- Carries the whole mechanism of a lever arch file on its rear cover.
- Datum: x from the arch axle toward the posts, y from the centreline, z from the cover.
- Arch wire: 4 mm axle at z 3.25, free to turn, with bearings at y ± 28. Its crank (throw 17.5 mm, within y ± 21) rises from 10° to 36° and must stop there.
- Posts: 4 mm square tenons at x 40, y ± 40, seated at z 3.2. Their 1.2 mm riveted heads must clear the cover.
- Lever: turns against a face at x 22 on a 3.5 mm tenon at y 0, z 33. Shut, it lands at y -40, z 3.2. Open, at 125°, its tail reaches to y 15 and must be stopped at z 26.
- Leaf spring: 16 x 0.4 mm, lying from x -5.5 to 19, with a 3.2 mm hole at x 5, y 0.
- Compressor bar: slides on the posts and comes to rest at z 3.2, on edges at x 28.5 and 51.5.
- Cover rivets: 4 mm, at x 12, y ± 51 and x 59, y ± 31.
- Loads: 173 N between pivot and crank; 30 N on the lever, 82 mm out.
- 500,000 a year, at lowest cost.

So many interfaces at low cost call for one pressing: 1.2 mm quarter-hard DC01 steel from a progressive die, nickel plated. The plate is 120 x 77 mm.

Bearings and bracket are cut from the plate itself. Two 5 mm tabs curl 270° round the axle with 0.05 mm of radial play. The bracket folds up from a window, and a boss brings its face out to the lever. A flange on its side stops the crank at 36°, and its upper edge stops the tail of the open lever.

Under each post runs a rib 2 mm high. It stiffens the plate, gives the lever and the compressor bar their landing, and leaves 0.8 mm between the riveted post heads and the cover. The post holes are square, so the posts cannot turn.

The spring slides under a raised bridge and drops onto a small peg.

Most of the bracket's load leaves through the necks between its wall and the ribs. The reliefs there are 3 mm wide with full round ends, since a sharp corner would start cracks.

The model, in FreeCAD:

```python
"""Base plate."""

import FreeCAD as App
import Part
from FreeCAD import Vector
from math import cos, radians, sin, tan

PITCH, WIRE = 80, 4  # for ISO 838 punching: holes of 6 mm, 80 mm apart and 12 mm from the edge
SPAN = 40
CRANK = 17.5
CRANK_SHUT, CRANK_SWING = 10, 26  # degrees
PLATE, PLATE_BACK, PLATE_FRONT, PLATE_L, PLATE_R = 1.2, -6, 71, 120, 4
RELIEF = 1.4  # width of the cut round a tab
RIB_X, RIB_L, RIB_W, RIB_H = 28.5, 46, 7, 2  # a rib runs from the axle to each post, and carries it
POST_HOLE_R = 1  # a post's tenon swells into the corners of a square hole, and cannot turn
BOSS_D, BOSS_H = 8, 1.5
TAB_Y, TAB_W, TAB_WINDOW, CURL_R, CURL = 28, 5, 14, WIRE / 2 + 0.05, 270
BRIDGE_X, BRIDGE_L, BRIDGE_W, BRIDGE_H = 12, 20, 4, 1.9
PEG_X, PEG_D, PEG_H = 5, 3, 0.5
WALL_HALF, WALL_H = 29, 9  # the bracket's foot runs on as a wall from rib to rib
WALL_RELIEF = 3  # the cut beside each end of the wall is so wide, and ends in a full round
RIVET_HOLE = 4.2
RIVETS = [(x, side * y) for x, y in ((12, 51), (59, 31)) for side in (1, -1)]
AXLE, RIB_TOP = PLATE + CURL_R, PLATE + RIB_H
CRANK_Z = AXLE + CRANK * sin(radians(CRANK_SHUT))
LEVER_X = 20
LEVER_T = 2
HUB_R = 7
ROLLER_D = 8
THROW = 21
PAST_CENTRE = 10
PIVOT_TENON = 3.5
RIVET_PLAY = 0.1
ROLLER_AT = (THROW * sin(radians(PAST_CENTRE)), -THROW * cos(radians(PAST_CENTRE)))  # from the pivot
PIVOT_Z = CRANK_Z + (WIRE + ROLLER_D) / 2 - ROLLER_AT[1]
BRACKET_X, BRACKET_TOP, BRACKET_HALF, BRACKET_ROOT = LEVER_X + LEVER_T + BOSS_H, PIVOT_Z + 8, 8.6, -22
STOP_Y = BRACKET_HALF + 2 * PLATE
STOP_TIP = 12.5
STOP_Z, STOP_TOP = AXLE + CRANK * sin(radians(CRANK_SHUT + CRANK_SWING)) + WIRE / 2, PIVOT_Z - HUB_R
POSTS = [(SPAN, side * PITCH / 2) for side in (1, -1)]

XY = App.Rotation()
XZ = App.Rotation(Vector(1, 0, 0), 90)  # extrudes towards -y
YZ = App.Rotation(Vector(1, 1, 1), 120)  # extrudes towards +x


def outline(corners):
    """A face from corners (x, y), or (x, y, radius) where they are rounded."""
    points = [Vector(corner[0], corner[1], 0) for corner in corners]
    bends = []
    for i, corner in enumerate(corners):
        point = points[i]
        if len(corner) == 2:
            bends.append((point, point, point))
            continue
        radius = corner[2]
        back = (points[i - 1] - point).normalize()
        ahead = (points[(i + 1) % len(points)] - point).normalize()
        half = back.getAngle(ahead) / 2
        middle = (back + ahead).normalize() * (radius / sin(half) - radius)
        reach = radius / tan(half)
        bends.append((point + back * reach, point + middle, point + ahead * reach))
    edges = []
    for i, (start, middle, end) in enumerate(bends):
        edges.append(Part.LineSegment(bends[i - 1][2], start).toShape())
        if len(corners[i]) == 3:
            edges.append(Part.Arc(start, middle, end).toShape())
    return Part.Face(Part.Wire(edges))


def prism(corners, height, origin=Vector(0, 0, 0), rotation=XY):
    """An outline extruded from a plane through origin."""
    solid = outline(corners).extrude(Vector(0, 0, height))
    solid.Placement = App.Placement(origin, rotation)
    return solid


def folded(edge, side):
    """The section of a bent sheet with its outside corner at (BRACKET_X + PLATE, edge), one leg towards side."""
    return [
        (BRACKET_X - 2 * PLATE, edge),
        (BRACKET_X + PLATE, edge, 2 * PLATE),
        (BRACKET_X + PLATE, edge + side * 3 * PLATE),
        (BRACKET_X, edge + side * 3 * PLATE),
        (BRACKET_X, edge + side * PLATE, PLATE),
        (BRACKET_X - 2 * PLATE, edge + side * PLATE),
    ]


def boss(lift):
    """The upper (lift = PLATE) or lower (lift = 0) side of an embossed boss."""
    return Part.makeCone(
        BOSS_D / 2 + BOSS_H, BOSS_D / 2, BOSS_H,
        Vector(BRACKET_X + PLATE - lift, 0, PIVOT_Z), Vector(-1, 0, 0),
    )


def rib(x, y, lift):
    """The upper or lower side of an embossed rib."""
    half_l, half_w = RIB_L / 2, RIB_W / 2
    foot = outline(rounded_box(x - half_l - RIB_H, y - half_w - RIB_H,
                               x + half_l + RIB_H, y + half_w + RIB_H, 2 * RIB_H)).OuterWire
    top = outline(rounded_box(x - half_l, y - half_w, x + half_l, y + half_w, RIB_H)).OuterWire
    foot.translate(Vector(0, 0, lift))
    top.translate(Vector(0, 0, lift + RIB_H))
    return Part.makeLoft([foot, top], True, True)


def rounded_box(x0, y0, x1, y1, radius):
    return [(x0, y0, radius), (x1, y0, radius), (x1, y1, radius), (x0, y1, radius)]


PLATE_CORNERS = rounded_box(PLATE_BACK, -PLATE_L / 2, PLATE_FRONT, PLATE_L / 2, PLATE_R)
TAB_WINDOWS = [rounded_box(-PLATE, y - TAB_W / 2 - RELIEF, TAB_WINDOW, y + TAB_W / 2 + RELIEF, 0.5) for y in (TAB_Y, -TAB_Y)]
RIBS = [(RIB_X, y) for _, y in POSTS]
BRACKET_CORNERS = [(-WALL_HALF, 2 * PLATE), (WALL_HALF, 2 * PLATE), (WALL_HALF, WALL_H, 4), (BRACKET_HALF, WALL_H, 1),
                   (BRACKET_HALF, STOP_Z, 1), (STOP_Y - PLATE, STOP_Z), (STOP_Y - PLATE, STOP_TOP), (BRACKET_HALF, STOP_TOP, 1),
                   (BRACKET_HALF, BRACKET_TOP, 6), (-BRACKET_HALF, BRACKET_TOP, 6), (BRACKET_ROOT, WALL_H, 3), (-WALL_HALF, WALL_H, 4)]  # y, z
STOP_CORNERS = [(BRACKET_X - PLATE, STOP_Z), (BRACKET_X - PLATE, STOP_TOP), (STOP_TIP, STOP_TOP, 3), (STOP_TIP, STOP_Z, 1)]  # x, z
WINDOW_HALF = [(BRACKET_X - PLATE, WALL_HALF + WALL_RELIEF), (BRACKET_X + WALL_H + RELIEF, WALL_HALF + WALL_RELIEF, 4),
               (BRACKET_X + WALL_H + RELIEF, 24, 1), (BRACKET_X + STOP_TOP + 2 * RELIEF, 24, 2), (BRACKET_X + BRACKET_TOP + RELIEF, 10, 3)]
WINDOW = WINDOW_HALF + [(x, -y, *r) for x, y, *r in WINDOW_HALF[::-1]]  # wall and bracket are cut from here
RELIEF_ENDS = [(BRACKET_X - PLATE, side * (WALL_HALF + WALL_RELIEF / 2)) for side in (1, -1)]

plate = prism(PLATE_CORNERS, PLATE)
for window in (WINDOW, *TAB_WINDOWS):
    plate = plate.cut(prism(window, PLATE))
for x, y in RELIEF_ENDS:
    plate = plate.cut(Part.makeCylinder(WALL_RELIEF / 2, PLATE, Vector(x, y, 0)))
for x, y in RIVETS:
    plate = plate.cut(Part.makeCylinder(RIVET_HOLE / 2, PLATE, Vector(x, y, 0)))

for side in (1, -1):  # hinge tabs
    y0, y1 = side * TAB_Y - TAB_W / 2, side * TAB_Y + TAB_W / 2
    plate = plate.fuse(Part.makeBox(PLATE, TAB_W, PLATE, Vector(-PLATE, y0, 0)))
    section = Part.Face(Part.makePolygon([
        Vector(0, y0, 0), Vector(0, y1, 0), Vector(0, y1, PLATE), Vector(0, y0, PLATE), Vector(0, y0, 0),
    ]))
    plate = plate.fuse(section.revolve(Vector(0, 0, AXLE), Vector(0, -1, 0), CURL))

# wall and bracket
plate = plate.fuse(prism(folded(0, 1), 2 * WALL_HALF, Vector(0, WALL_HALF, 0), XZ))
plate = plate.fuse(prism(BRACKET_CORNERS, PLATE, Vector(BRACKET_X, 0, 0), YZ))

# stop flange
plate = plate.fuse(prism(folded(STOP_Y + PLATE, -1), STOP_TOP - STOP_Z, Vector(0, 0, STOP_Z)))
plate = plate.fuse(prism(STOP_CORNERS, PLATE, Vector(0, STOP_Y + PLATE, 0), XZ))

for x, y in RIBS:
    plate = plate.fuse(rib(x, y, PLATE)).cut(rib(x, y, 0))
plate = plate.fuse(boss(PLATE)).cut(boss(0))

# holes in boss and ribs
plate = plate.cut(Part.makeCylinder(
    (PIVOT_TENON + RIVET_PLAY) / 2, RIB_TOP, Vector(BRACKET_X + PLATE, 0, PIVOT_Z), Vector(-1, 0, 0),
))
post_half = (WIRE + RIVET_PLAY) / 2
post_hole = rounded_box(-post_half, -post_half, post_half, post_half, POST_HOLE_R)
for x, y in POSTS:
    plate = plate.cut(prism(post_hole, RIB_TOP, Vector(x, y, 0)))


def spring_seat(lift):
    """The upper or lower side of the bridge and peg for the leaf spring."""
    bridge = prism(
        [(-BRIDGE_L / 2, 0), (BRIDGE_L / 2, 0),
         (BRIDGE_L / 2 - BRIDGE_H, BRIDGE_H), (-BRIDGE_L / 2 + BRIDGE_H, BRIDGE_H)],
        BRIDGE_W, Vector(BRIDGE_X - BRIDGE_W / 2, 0, lift), YZ,
    )
    peg = Part.makeCylinder(PEG_D / 2, PEG_H, Vector(PEG_X, 0, lift))
    return bridge, peg


for tool in spring_seat(PLATE):
    plate = plate.fuse(tool)
for tool in spring_seat(0):
    plate = plate.cut(tool)

result = plate.removeSplitter()
Part.show(result)
```
